A toy robot's left fist glows blue from a lamp in the wrist. It is split into an outer and an inner half; this is the outer one.

Measure from the middle of the wrist: X rearward, Y up, Z outward from the seam.
- Wrist stub: neck 10.4 across; flange 14 across and 1.4 thick, its upper face 2.2 down; flats 10.8 apart, facing fore and aft. The fist must not turn on it or come off at a 67 N pull.
- The lamp is 5 across and reaches Y −10.
- The inner half has a 5.25 recess, 1.5 deep, at (0, −15). A 2.3 × 8 screw enters there, its head seated at Z −3. It also has holes 1.6 across and 2.1 deep at (±9.2, −1.7).
- It should read as a clenched fist with four fingers, and let the light through.
- Children knock it about. 100,000 a year.

Light must come through and knocks must not shatter it, so I mould it in blue clear polycarbonate, with walls of 2.3 mm over most of the back of the hand and about 1.5 to 2.7 mm round the fingers. Four fingers at 6.4 mm pitch and a raised plate on the back of the hand give the shape without paint.

The top is a solid collar round the stub. About 1.85 mm of it lies above the flange. Half the pull is 33.5 N over some 23 mm² of shear, or 1.5 MPa. The socket copies the stub's flats with 0.1 play, which stops turning.

One screw is enough because two 1.4 mm pins locate the top and a 5 mm post locates the bottom. The post sits 15 mm down, which leaves 2.5 mm below the lamp's tip. Polycarbonate cracks under lasting strain, so the pilot hole is 2.05 mm for the 2.3 screw, wider than I would use in ABS.

CAD program (build123d, mm):

```python
"""Fist outer."""

import math
from functools import cache
from itertools import accumulate
from build123d import *

WALL = 1.5
DRAFT = 1.5
FIT = 0.1  # play a side between mouldings that locate each other
LEAD_IN = 0.4  # chamfer on posts, bores and sockets
FAR = 60  # beyond every shell


def oblong(x0, x1, y0, y1, *radius):
    return [(x, y, *radius) for x, y in ((x0, y0), (x1, y0), (x1, y1), (x0, y1))]


FIST = ((-25, -9.5, 9.5, -6, 6.5, 0.3, 0), (-20, -12, 12, -7.5, 11, 0.25, 0), (-12, -13.2, 13, -10.5, 13.4, 0.2, 0), (-5, -13.4, 13.4, -12.8, 13, 0.1, 0), (-0.2, -10.8, 10.8, -10.3, 10.5, 0.05, 0))
FIST_FINGER = [(-13.2, 0), (-14.2, 11.8), (-19.5, 12.2), (-23.5, 9), (-27.8, 3), (-28.6, 0), (-27.6, -5.5), (-25.5, -8.6), (-22, -9.8), (-17.5, -9.6), (-15, -6)]  # height, Z
FIST_FINGER_W = 6.4
FIST_BACK = [(-15, -2.5), (15, -2.5), (15, -12), (8, -16.5), (-8, -16.5), (-15, -12)]
THUMB = ((-21, -11.5, -7, -7, 1, 0.2, 0), (-18.5, -14, -5, -11.3, 2.5, 0.3, 0), (-12, -15.3, -5, -11.3, 4, 0.3, 0), (-5.5, -14.2, -6, -8.5, 4, 0.2, 0), (-2.5, -12, -8, -4, 2, 0.1, 0))
PILOT_D = 1.85
POST_D = 5
PC_PILOT_D = 2.05  # wider in polycarbonate, which cracks under lasting strain
REGISTER = 1.5
STUB_R, STUB_FLANGE_R, STUB_L, STUB_FLANGE_T = 5.2, 7, 3.6, 1.4
STUB_FLAT = 5.4  # flats on the wrist flange keep the hand from turning
FIST_PINS, FIST_PIN_D = ((-9.2, -1.7), (9.2, -1.7)), 1.4
FIST_SCREWS = ((0, -15, 0),)


def tan(degrees):
    return math.tan(math.radians(degrees))


def between(table, at):
    """The row of a table at a value of its first column, on a straight line between its neighbours."""
    a, b = next(((a, b) for a, b in zip(table, table[1:]) if at <= b[0]), table[-2:])
    return [p + (q - p) * (at - a[0]) / (b[0] - a[0]) for p, q in zip(a, b)]


def strides(rows):
    return [math.hypot(b[0] - a[0], max(abs(q - p) for p, q in zip(a[1:5], b[1:5]))) for a, b in zip(rows, rows[1:])]


def faired(rows, split=12):
    """Many rows on curves that pass through the given ones and never overshoot them."""
    steps = strides(rows)
    rates = [[(q - p) / h for p, q in zip(a, b)] for a, b, h in zip(rows, rows[1:], steps)]
    slopes = [rates[0], *([2 * p * q / (p + q) if p * q > 0 else 0 for p, q in zip(a, b)] for a, b in zip(rates, rates[1:])), rates[-1]]
    return [[(1 + 2 * t) * (1 - t) ** 2 * a + t * (1 - t) ** 2 * h * p + t * t * (3 - 2 * t) * b + t * t * (t - 1) * h * q
             for a, b, p, q in zip(rows[k], rows[k + 1], slopes[k], slopes[k + 1])]
            for k, h in enumerate(steps) for t in (i / split for i in range(split))] + [list(rows[-1])]


def grown(rows, by):
    """The rows of the surface that lies so far outside (inside, if negative)."""
    out = []
    for a, row, b in zip(rows[:1] + rows, rows, rows[1:] + rows[-1:]):
        slopes = [(b[i] - a[i]) / (b[0] - a[0]) * (-1) ** i for i in range(1, 5)]
        rise = -by * math.sin(math.atan(sum(slopes) / 4))
        if not out or row[0] + rise > out[-1][0] + 0.01:
            out.append([row[0] + rise, *(row[i] + (-1) ** i * (by * math.hypot(1, s) + s * rise) for i, s in enumerate(slopes, 1)), *row[5:]])
    low, high = max(out[0][0], rows[0][0] - by), min(out[-1][0], rows[-1][0] + by)
    return [between(out, low), *(r for r in out if low + 0.01 < r[0] < high - 0.01), between(out, high)]


def ring_at(y, x0, x1, z0, z1, full, mid):
    """One section of a body, widest at Z = mid. full: 0 an ellipse, 0.4 nearly a rectangle."""
    def spot(t):
        c, s = math.cos(t), math.sin(t)
        return Vector((x0 + x1) / 2 + (x1 - x0) / 2 * c * (1 + full * s * s), y, mid + (z1 - mid if s > 0 else mid - z0) * s * (1 + full * c * c))
    step = math.pi / 8
    return Wire([Edge.make_spline([spot(k * step) for k in range(a, a + 9)], [(spot(k * step + 1e-4) - spot(k * step - 1e-4)) * (step / 2e-4) for k in (a, a + 8)],
                                  parameters=list(range(9)), scale=False) for a in (2, 10)])


@cache
def body(rows, grow=0.0):
    """A smooth solid along Y through rows (y, x0, x1, z0, z1, full, mid), or its skin moved out or in by grow."""
    fine = grown(faired(rows), grow) if grow else faired(rows)
    table = [[run, *row] for run, row in zip([0, *accumulate(strides(fine))], fine)]
    count = 2 * len(rows)
    return Solid.make_loft([ring_at(*between(table, table[-1][0] * k / count)[1:]) for k in range(count + 1)])


@cache
def capped(rows, grow=0.0):
    """The same, with its flat ends drafted from the parting."""
    low, high = (rows[0][0] - grow, rows[-1][0] + grow) if grow < 0 else (grown(faired(rows), grow)[k][0] for k in (0, -1))
    return body(rows, grow) & slab(oblong(-FAR, FAR, low + 0.05, high - 0.05), -45, 45, draft=0.8)


def outline(points, z, grow=0.0):
    """A closed wire through corners (x, y) or (x, y, radius) at a height, or at z(y), moved outward by grow."""
    spots = [Vector(p[0], p[1]) for p in points]
    hand = math.copysign(1, sum(a.cross(b).Z for a, b in zip(spots, spots[1:] + spots[:1])))
    lift = lambda v: v + Vector(0, 0, z(v.Y) if callable(z) else z)
    corners = []
    for point, before, here, after in zip(points, spots[-1:] + spots, spots, spots[1:] + spots[:1]):
        a, b = (here - before).normalized(), (after - here).normalized()
        turn = math.atan2(a.cross(b).Z, a.dot(b))
        here += (a + b).cross(Vector(0, 0, hand)) * (grow / (1 + a.dot(b)))
        if len(point) == 2:
            corners.append([lift(here)])
            continue
        radius = max(point[2] + grow * hand * math.copysign(1, turn), 0.15)
        reach = radius * abs(math.tan(turn / 2))
        corners.append([lift(v) for v in (here - a * reach, here + (b - a).normalized() * radius * (1 / math.cos(turn / 2) - 1), here + b * reach)])
    edges = []
    for corner, following in zip(corners, corners[1:] + corners[:1]):
        edges += [Edge.make_three_point_arc(*corner)] if len(corner) == 3 else []
        edges.append(Edge.make_line(corner[-1], following[0]))
    return Wire(edges)


def prism(points, z0, z1, grow=0.0, draft=DRAFT, true_at=None):
    """An outline drawn from z0 to z1. It narrows on the way by the draft, and has its true size at z0 or at true_at."""
    if not draft:
        return Solid.extrude(Face(outline(points, z0, grow)), (0, 0, z1 - z0))
    start = grow + (0 if true_at is None else abs(true_at - z0) * tan(draft))
    return Solid.make_loft([outline(points, z0, start), outline(points, z1, start - abs(z1 - z0) * tan(draft))], ruled=True)


def slab(points, back, front, grow=0.0, draft=DRAFT, mid=0.0):
    """An outline drawn both ways from the parting, narrowing by the draft."""
    return Solid.make_loft([outline(points, back, grow - abs(back) * tan(draft)), outline(points, mid, grow), outline(points, front, grow - front * tan(draft))], ruled=True)


def block(x0, x1, y0, y1, z0, z1):
    return Solid.make_box(abs(x1 - x0), abs(y1 - y0), abs(z1 - z0), Plane((min(x0, x1), min(y0, y1), min(z0, z1))))


def turned(profile, at=(0, 0, 0), along=(0, 0, 1)):
    """A solid of revolution from corners (radius, length) or (radius, length, corner radius). A coned end keeps a small flat."""
    way, points = Vector(along).normalized(), list(profile)
    if points[0][1] != points[1][1]:
        points.insert(1, (0.7, points[0][1]))
    if points[-1][1] != points[-2][1]:
        points.insert(-1, (0.7, points[-1][1]))
    across = way.cross(Vector(0.5, 0.6, 0.7)).normalized()
    return Solid.revolve(Plane(at, x_dir=across, z_dir=across.cross(way)) * Face(outline(points, 0)), 360, Axis(at, way))


def post(x, y, root, tip, d, draft=0.6):
    """A peg with a lead-in on its tip."""
    length = abs(tip - root)
    return turned([(0, 0), (d / 2 - LEAD_IN, 0), (d / 2, LEAD_IN), (d / 2 + length * tan(draft), length), (0, length)], (x, y, tip), (0, 0, root - tip))


def bore(x, y, mouth, floor, d, draft=0.0, lead=LEAD_IN):
    """A hole with a lead-in, that is d across at its mouth."""
    depth, r = abs(floor - mouth), d / 2
    return turned([(0, -0.2), (r + lead + 0.2, -0.2), (r, lead), (r - depth * tan(draft), depth), (0, depth)], (x, y, mouth), (0, 0, floor - mouth))


def hull(points):
    with BuildPart() as facets:
        ConvexPolyhedron(points)
    return facets.part.solid()


def inset(facets, wall):
    """The room inside a faceted lump."""
    room = facets
    for face in facets.faces():
        room = room.split(Plane(face.center() - face.normal_at() * wall, z_dir=face.normal_at()), Keep.BOTTOM)
    return room


def surface_at(solid, x, y, side):
    """Z of a solid's skin over a point, on the front (1) or the back (-1)."""
    return side * max(side * point.Z for point, _ in solid.find_intersection_points(Axis((x, y, 0), (0, 0, 1))))


def half_space(side, z=0.0):
    return block(-200, 200, -200, 300, z, side * 2 * FAR)


def hollow(room, side, *standing, parting=None):
    """What is taken from a skin to leave the half shell on that side: the other half and the room, less what stands in it."""
    return (parting or half_space(-side)).fuse(room).cut(*standing)


def posts(screws):
    return [post(x, y, FAR, z - REGISTER, POST_D) for x, y, z in screws]


def pilots(screws, room, d=PILOT_D):
    """Pilot holes, cored down to the wall."""
    return [pilot(x, y, z - REGISTER, surface_at(room, x, y, 1) - 0.8, d) for x, y, z in screws]


def pilot(x, y, mouth, floor, d=PILOT_D):
    return bore(x, y, mouth, floor, d, 0.6, 0.3)


def wrist_stub(grow=0.0):
    """The flanged stub that a hand closes round, drawn from the middle of the wrist."""
    r, low, high = STUB_FLANGE_R + grow, -STUB_L - grow, STUB_FLANGE_T - STUB_L + grow
    return turned([(0, low - 0.15), (r, low + 0.1), (r, high - 0.05), (STUB_R + grow, high), (STUB_R + grow, 1), (0, 1)], along=(0, 1, 0)) & block(-9, 9, -9, 9, -STUB_FLAT - grow, STUB_FLAT + grow)


def fist_finger(k):
    x, size = (k - 1.5) * FIST_FINGER_W, 1 if k in (1, 2) else 0.93
    return hull([(x + way * (half - abs(z) * 0.03), -20 + (y + 20) * f * size, z * f * size) for y, z in FIST_FINGER for half, f in ((2.3, 1), (3.8, 0.86)) for way in (-1, 1)])


@cache
def fist_skin():
    with BuildPart() as fist:
        add(capped(FIST))
        add(body(FIST, 0.8) & prism(FIST_BACK, 0, 18, draft=2))
        add(body(THUMB))
        for k in range(4):
            add(fist_finger(k))
    return fist.part


@cache
def fist_room(slack=0.0):
    wall = WALL - slack
    with BuildPart() as room:
        add([capped(FIST, -wall), body(THUMB, -wall - 0.3)])
        add(inset(hull([(x, -20 + (y + 20) * 0.84, z * 0.84) for y, z in FIST_FINGER for x in (-12.6 + abs(z) * 0.03, 12.6 - abs(z) * 0.03)]), wall - 0.2))
        add(slab(oblong(-16, 16, 0.6 - STUB_L + slack, 2), -16, 16, draft=-1), mode=Mode.SUBTRACT)
        add(wrist_stub(FIT + slack).rotate(Axis.Y, 90))
    return room.part


with BuildPart() as fist:
    add(fist_skin())
    add(hollow(fist_room(), 1, *posts(FIST_SCREWS), *(post(x, y, 0.5, -1.8, FIST_PIN_D, 1) for x, y in FIST_PINS)), mode=Mode.SUBTRACT)
    add(pilots(FIST_SCREWS, fist_room(), PC_PILOT_D), mode=Mode.SUBTRACT)

result = fist.part
```
